In a pool cleaner 16 m³/h of dirty water must rise from a slot in the floor to a port high in the front of the filter basket, without blocking the mesh in the rest of that wall, which needs about 10 mm of free water in front of it. Measured from the slot's centre on the chassis's floor, y forward, the slot is 173 × 26 mm with a collar 177 × 30 mm and 3 high, and screw bosses stand at x ±100, y 2, z 11; the port is 156 mm wide and 33 mm high along the wall, centred at z 127 where the wall's outer face is at y 4.6, and the wall leans forward by 15° as it rises. Two ribs of the chassis, at x ±60, can back the duct's head from in front; their edges run from y 47.6, z 122.4 to y 51.9, z 139.9. A sponge gasket, 4 mm wide and 4 thick, goes between the duct and the basket's wall and should be squeezed to 2.8 mm; the basket drops in from above, and 20,000 ducts a year are needed.

I let the duct lean with the basket's wall and keep it 10 mm ahead, which is 9.6 mm square to the wall, so the front mesh stays open. Only a spout at the head bridges the gap; it reaches back 6.8 mm and leaves 2.8 mm for the gasket, a squeeze of 30%. Its rim is as wide as the gasket.

Outside, the duct is 182 × 36 mm. With 2.2 mm walls that leaves about 5,600 mm², and 4.4 l/s pass at 0.8 m/s, slower than the 1 m/s in the slot, so the duct isn't the narrow place. The head is closed, which turns all the water into the spout.

The part is out of the sun and lightly loaded, as the chassis's two ribs take the gasket's push on the head, so it is injection-moulded ABS. It draws along its own slant, and one rear slide forms the spout. The foot is cut level to stand on the floor round the collar, which locates it, and two ears take the screws.

The part in build123d (millimetres):

```python
"""Intake duct. z runs up the duct, from the foot of its rear wall. Its head is closed, and a spout reaches back to the basket.
The origin lies on the floor, 19 behind the slot's centre, and z leans forward by 14.2 degrees.
The constants count y and z in the whole cleaner, where the slot's centre on the floor is at y 78.2, z 17."""

import math
from build123d import *

WALL = 3
DRAFT = 0.6  # usual draft of mouldings, degrees
SIDES = (1, -1)
X, Y, Z = Vector(1, 0, 0), Vector(0, 1, 0), Vector(0, 0, 1)
MID = 3.5
TUB_Z = 14
SKIN = [
    (100, [(0, 213), (60, 213), (118, 212), (158, 206), (178, 187), (188, 157), (193, 110), (195, 40), (195, -40), (193, -102), (188, -141), (176, -170), (153, -191),
           (120, -203), (64, -211), (0, -213)]),
    (140, [(0, 208), (60, 208), (117, 207), (155, 202), (175, 185), (186, 156), (191, 110), (193, 40), (193, -40), (191, -102), (186, -140), (174, -168), (151, -188),
           (119, -200), (64, -207), (0, -209)]),
    (165, [(0, 201), (60, 201), (114, 200), (150, 195), (171, 180), (183, 154), (188, 110), (190, 40), (190, -40), (187, -101), (181, -138), (168, -164), (146, -183),
           (116, -194), (63, -200), (0, -202)]),
    (182, [(0, 193), (60, 193), (108, 191), (140, 185), (160, 171), (173, 148), (181, 107), (184, 40), (184, -40), (177, -99), (167, -133), (154, -155), (135, -172),
           (110, -183), (61, -191), (0, -194)]),
    (192, [(0, 186), (60, 186), (101, 183), (126, 174), (143, 159), (157, 139), (169, 103), (177, 40), (176, -40), (165, -96), (151, -129), (138, -148), (121, -163),
           (101, -172), (58, -182), (0, -186)]),
]
DECK_Z = SKIN[-1][0]
BASKET_WALL = 2.2
BASKET_TOP = DECK_Z + 3
BASKET_FRONT = ((52, 36), (94, BASKET_TOP))  # y, z
PORT_X = 78
PORT_Z = (128, 160)
DUCT_W, DUCT_DEPTH, DUCT_WALL, DUCT_EAR_X, DUCT_EAR_Z = 182, 36, 2.2, 100, 28
DUCT_GAP = 10
PORT_GASKET_W = 4
PORT_GASKET_GAP = 2.8


def frame_at(at, way, across=None):
    """A plane at a point, with its z along way."""
    return Plane(origin=at, z_dir=way, x_dir=across or (Y if abs(Vector(way).normalized().X) > 0.9 else X))


def outline(points):
    """A flat face through points (u, v), or (u, v, corner radius)."""
    area = sum(a[0] * b[1] - b[0] * a[1] for a, b in zip(points, [*points[1:], points[0]]))
    with BuildSketch() as sketch:
        Polygon(*[p[:2] for p in (points if area > 0 else points[::-1])], align=None)
        for u, v, *radius in points:
            if radius:
                fillet(sketch.vertices().sort_by_distance((u, v, 0))[0], radius[0])
    return sketch.face()


def oblong(u0, u1, v0, v1, *radius):
    return [(u0, v0, *radius), (u1, v0, *radius), (u1, v1, *radius), (u0, v1, *radius)]


def pad(shape, start, end, axis="z", draft=0, mode=Mode.ADD):
    """Extrudes an outline or sketch along an axis; with draft it narrows toward the end."""
    plane, sign = {"x": (Plane.YZ, 1), "y": (Plane.XZ, -1), "z": (Plane.XY, 1)}[axis]
    way = plane.z_dir * math.copysign(1, sign * (end - start))
    faces = [plane.offset(sign * start) * f for f in (outline(shape) if isinstance(shape, list) else shape).faces()]
    extrude([f if f.normal_at().dot(way) > 0 else -f for f in faces], abs(end - start), taper=draft, mode=mode)


def rod(at, way, d, length, draft=0, mode=Mode.ADD):
    """A round pin from a point along a way; with draft it narrows, with negative draft it widens."""
    with Locations(frame_at(at, way)):
        if draft:
            Cone(d / 2, d / 2 - length * math.tan(math.radians(draft)), length, align=(Align.CENTER, Align.CENTER, Align.MIN), mode=mode)
        else:
            Cylinder(d / 2, length, align=(Align.CENTER, Align.CENTER, Align.MIN), mode=mode)


def hole(at, way, d, length, draft=0):
    rod(at, way, d, length, draft, Mode.SUBTRACT)


def along(line, z):
    """Where a line through two points (u, z) is at the height z."""
    (u0, z0), (u1, z1) = line
    return u0 + (u1 - u0) * (z - z0) / (z1 - z0)


def polar(r, angle):
    return r * math.cos(math.radians(angle)), r * math.sin(math.radians(angle))


def duct_y(z):
    """The duct's rear wall, at a height."""
    return along(BASKET_FRONT, z) + BASKET_WALL + DUCT_GAP


def duct_ear_y():
    return duct_y(DUCT_EAR_Z) + DUCT_DEPTH / 2


FRONT_LEAN = math.degrees(math.atan((BASKET_FRONT[1][0] - BASKET_FRONT[0][0]) / (BASKET_FRONT[1][1] - BASKET_FRONT[0][1])))
DUCT_PLACE = Pos(0, duct_y(TUB_Z + WALL), TUB_Z + WALL) * Rot(-FRONT_LEAN + DRAFT, 0, 0)
PORT_MIDDLE, PORT_H = sum(PORT_Z) / 2, (PORT_Z[1] - PORT_Z[0]) / math.cos(math.radians(FRONT_LEAN))
GASKET_PLACE = Location(Plane(origin=(0, along(BASKET_FRONT, PORT_MIDDLE), PORT_MIDDLE), x_dir=X, z_dir=(0, *polar(1, 180 - FRONT_LEAN))).offset(-BASKET_WALL - PORT_GASKET_GAP))


def spout_outline(out):
    """The duct's mouth, which faces the basket's port, grown by out."""
    return oblong(-PORT_X - out, PORT_X + out, -PORT_H / 2 - out, PORT_H / 2 + out, 2 + out)


level = lambda z: Plane(DUCT_PLACE.inverse() * Pos(0, 0, z))
mouth = DUCT_PLACE.inverse() * GASKET_PLACE
head, reach = mouth.position.Z + PORT_H / 2 + PORT_GASKET_W + 1, DUCT_GAP - PORT_GASKET_GAP
with BuildPart() as spout:
    pad(spout_outline(PORT_GASKET_W), 0, -reach - 1, draft=-1.5)
with BuildPart() as bore:
    pad(spout_outline(0), 0, -reach - DUCT_WALL - 1, draft=1.5)
with BuildPart() as duct:
    pad(oblong(-DUCT_W / 2, DUCT_W / 2, 0, DUCT_DEPTH, 5), -1, head, draft=DRAFT)
    add(mouth * spout.part)
    for s in SIDES:
        with BuildSketch(level(DUCT_EAR_Z)):
            add(outline([(s * (DUCT_W / 2 - 2), duct_ear_y() - 9), (s * (DUCT_EAR_X + 6), duct_ear_y() - 6, 4), (s * (DUCT_EAR_X + 6), duct_ear_y() + 6, 4),
                         (s * (DUCT_W / 2 - 2), duct_ear_y() + 9)]))
        extrude(amount=2.5, dir=Z)
        hole((DUCT_PLACE.inverse() * Pos(s * DUCT_EAR_X, duct_ear_y(), DUCT_EAR_Z + 1.2)).position - Z * 4, Z, MID + 0.9, 8)
    pad(oblong(-DUCT_W / 2 + DUCT_WALL, DUCT_W / 2 - DUCT_WALL, DUCT_WALL, DUCT_DEPTH - DUCT_WALL, 5 - DUCT_WALL), -1, head - DUCT_WALL, draft=DRAFT, mode=Mode.SUBTRACT)
    add(mouth * bore.part, mode=Mode.SUBTRACT)
    split(bisect_by=level(TUB_Z + WALL), keep=Keep.TOP)  # the foot is screwed down on the floor, round its collar

result = duct.part
```
